This is the bone of a prosthetic finger's middle segment, under a bonded plastic shell. From the middle joint's axis, with angles measured from the line to the fingertip toward the palm: it turns 88° on a 3 mm pin in a fork 8.6 mm wide; a link 2.5 mm thick pushes or pulls it with 330 N at a 2 mm pin, 4.8 mm out at 215°; the fingertip's blade, 6 mm thick, hinges on a 3 mm pin 30 mm ahead. A second link, 2 mm thick, runs through the segment to the fingertip from a 2 mm pin that is fixed in the fork, 4.4 mm out at 65° when the finger is straight, and so sweeps across this part as the joint bends; 300 a year.

Two links must pass through a bone that also carries two hinges, so the part is milled from 7075 as a pair of cheeks with a 2.7 mm slot between them.

The rear barrel is 7.5 mm wide, which leaves room in the 8.6 mm fork for flanged bronze bushes. Their 4.5 mm seats leave 1 mm of metal to an arc slot in both cheeks, 2.3 mm wide, in which the fork's 2 mm pin sweeps. The slot runs 4° past straight and 6° past full bend.

The cheeks are 2.4 mm thick. At the driven pin the pressure is 330 / (2 × 2.4 × 2) = 34 MPa. Two webs tie them together: one at the back of the barrel, one along the palm side, clear of the second link.

At the front the bone widens to a 12 mm fork with a 6.2 mm gap and cheeks of 2.9 mm, which hold the pressed hinge pin. Its outer edges are rounded to 1 mm under the skin.

CAD program (CadQuery, mm):

```python
"""Finger yoke. The bone of the middle segment: the middle joint's barrel with both bushes, a slotted shank, and the distal joint's fork. The tip link's pin swings in its arc."""

import math
import cadquery as cq

PRESS = 0.02
LEAD_IN = 0.3
INDEX_Z, FINGER_PITCH = 23.5, 19.5
FINGERS = {name: (INDEX_Z - k * FINGER_PITCH, *x) for k, (name, *x) in enumerate((("Index", 212, 231, 271), ("Middle", 210, 236, 276), ("Ring", 208, 231, 271), ("Little", 206, 217.5, 251.5)))}
BLADE_HALF = 3.75
SLOT_W = 2.7
BARREL_R = 6.7
HORN_R = 4.8
TIP_JOINT = 10
TIP_R = 5.2
TIP_HALF = 6
TIP_BLADE = 3
TIP_EDGE = 1
SHANK_BACK = -4.3
SHANK_PALM = 5.7
TIP_WEB = 7.7
TIP_ANCHOR_R = 4.4
TIP_ANCHOR_ANGLE = 65
LAYER = SLOT_W / 2


def polar(r, angle):
    return r * math.cos(math.radians(angle)), r * math.sin(math.radians(angle))


def belt(*circles):
    """The outline of a band laid anticlockwise round circles (u, v, r)."""
    runs = []
    for (au, av, ra), (bu, bv, rb) in zip(circles, circles[1:] + circles[:1]):
        turn = math.atan2(bv - av, bu - au) - math.acos((ra - rb) / math.hypot(bu - au, bv - av))
        u, v = math.cos(turn), math.sin(turn)
        runs.append(((au + u * ra, av + v * ra), (bu + u * rb, bv + v * rb)))
    outline = cq.Workplane("XY").moveTo(*runs[0][0])
    for (_, q), (start, _) in zip(runs, runs[1:] + runs[:1]):
        outline = outline.lineTo(*q).tangentArcPoint(start, relative=False)
    return outline.close()


def arc_slot(r, start, end, width):
    """The outline of a round-ended slot along an arc about the origin."""
    inner, outer, middle = r - width / 2, r + width / 2, (start + end) / 2
    return (
        cq.Workplane("XY")
        .moveTo(*polar(outer, start))
        .threePointArc(polar(outer, middle), polar(outer, end))
        .tangentArcPoint(polar(inner, end), relative=False)
        .threePointArc(polar(inner, middle), polar(inner, start))
        .tangentArcPoint(polar(outer, start), relative=False)
        .close()
    )


def seat(body, at, z, d):
    """A through hole from the face at height z, with the chamfer at its mouth."""
    top = cq.Workplane("XY", origin=(0, 0, z))
    return body.copyWorkplane(top).pushPoints([at]).cskHole(d, d + 2 * LEAD_IN, 90)


HORN = polar(HORN_R, 215)
BUSH_SEAT_D = 4.5


def middle_length(name):
    return FINGERS[name][3] - TIP_JOINT - FINGERS[name][2]


def tip_fork(length, grow=0):
    return belt((length - TIP_WEB + 1.5, -1.8, 1.5 + grow), (length, 0, TIP_R + grow), (length - TIP_WEB + 1.5, 1.8, 1.5 + grow))


name = "Index"

length = middle_length(name)
shank_end = length - TIP_R - 0.4

fork = tip_fork(length).extrude(TIP_HALF, both=True).faces("|Z").edges().fillet(TIP_EDGE)
barrel = belt((*HORN, 2.3), (0, 0, BARREL_R)).extrude(BLADE_HALF, both=True)
shank = (
    cq.Workplane("XY")
    .box(shank_end, SHANK_PALM - SHANK_BACK, 2 * BLADE_HALF, centered=(False, False, True))
    .translate((0, SHANK_BACK, 0))
)
fork_gap = (
    cq.Workplane("XY")
    .box(length + 9 - shank_end, 18, 2 * (TIP_BLADE + 0.1), centered=(False, True, True))
    .translate((shank_end, 0, 0))
)
link_slot = (
    cq.Workplane("XY")
    .polyline([(-9, -9), (-0.8, -9), (-0.8, -4), (4.5, -4), (4.5, -9), (length, -9), (length, 4.2), (8.5, 4.2), (8.5, 9), (-9, 9)])
    .close()
    .extrude(LAYER, both=True)
)

part = (
    fork.union(barrel)
    .union(shank)
    .cut(fork_gap)
    .cut(link_slot)
    .cut(arc_slot(TIP_ANCHOR_R, TIP_ANCHOR_ANGLE - 94, TIP_ANCHOR_ANGLE + 4, 2.3).extrude(5, both=True))
    .cut(cq.Workplane("XY").circle(BUSH_SEAT_D / 2).extrude(5, both=True))
)
part = seat(part, HORN, BLADE_HALF, 2 - PRESS)
part = seat(part, (length, 0), TIP_HALF, 3 - PRESS)

result = part
```
